Two equal gears in a robot's wrist lie too far apart to mesh, so an idler gear runs between them. This part is the idler's fixed axle. Heights are from the floor of the gear room.

- Floor: a locating hole 14 across and 3 deep, with an M6 thread going on below it.
- Idler bearing: 12 x 32 x 10, already in the gear, with its lower face 4 above the floor. The inner ring may be touched up to a diameter of 18.4.
- The room's cover lies 20 above the floor.
- Tooth forces on the idler add up to 2.5 kN at peak torque, in either direction.
- Room filled with grease.
- It must be possible to take the idler out from the cover side.

The axle stands on one end only, so what matters is how it is held at the floor. The force acts 9 mm up, which gives 2.5 kN × 9 mm = 22.5 N m of tilt. An 18 mm collar takes this if one M6 screw through the middle clamps it hard enough. At 2.5 kN the pin would be about to tip over the collar's edge. For the ring between 14 and 18 mm to stay seated all round, the lever is only (9² + 7²) / (4 × 9) = 3.61 mm, so the screw must hold at least 22.5 N m / 3.61 mm = 6.2 kN. A fully tightened M6 of class 8.8 gives about 9 kN.

The lower end, 13.98 across and 2.5 long, locates in the 14 mm hole without touching its bottom. The collar is 4 mm high, which sets the bearing's height; at 18 mm it meets the inner ring only. The journal is 11.99 across and as long as the bearing, so a washer under the screw's head holds the ring.

With the 6.6 mm screw hole taken off, bending at the journal's root is about 81 MPa, which plain C45 bears without hardening. The pin is turned and drilled through. Once the screw is out, gear and pin lift off together.

The model, in OpenSCAD:

```openscad
// Idler pin. Z points to the cover, and the gear room's floor is at z = 68.

$fn = 96;

SEAT_FIT = 0.01;
PRESS = 0.02;
CLEARANCE_M6 = 6.6;
GEAR_FLOOR = 68;
SIDE_GEAR_Z = [70, 82];

start = GEAR_FLOOR - 2.5;
collar_top = SIDE_GEAR_Z[1] - 10;
end = SIDE_GEAR_Z[1];
press_r = (14 - PRESS) / 2;
collar_r = 18 / 2;
seat_r = (12 - SEAT_FIT) / 2;
c = 0.5;
eps = 0.01;

// An outside of (radius, level), with a chamfer at both ends.
module lathe_body() {
    rotate_extrude()
        polygon([
            [0, start],
            [press_r - c, start],
            [press_r, start + c],
            [press_r, GEAR_FLOOR],
            [collar_r, GEAR_FLOOR],
            [collar_r, collar_top],
            [seat_r, collar_top],
            [seat_r, end - c],
            [seat_r - c, end],
            [0, end]
        ]);
}

module drilled(d, depth) {
    translate([0, 0, end - depth])
        cylinder(d = d, h = depth + eps);
}

difference() {
    lathe_body();
    drilled(CLEARANCE_M6, 30);
}
```
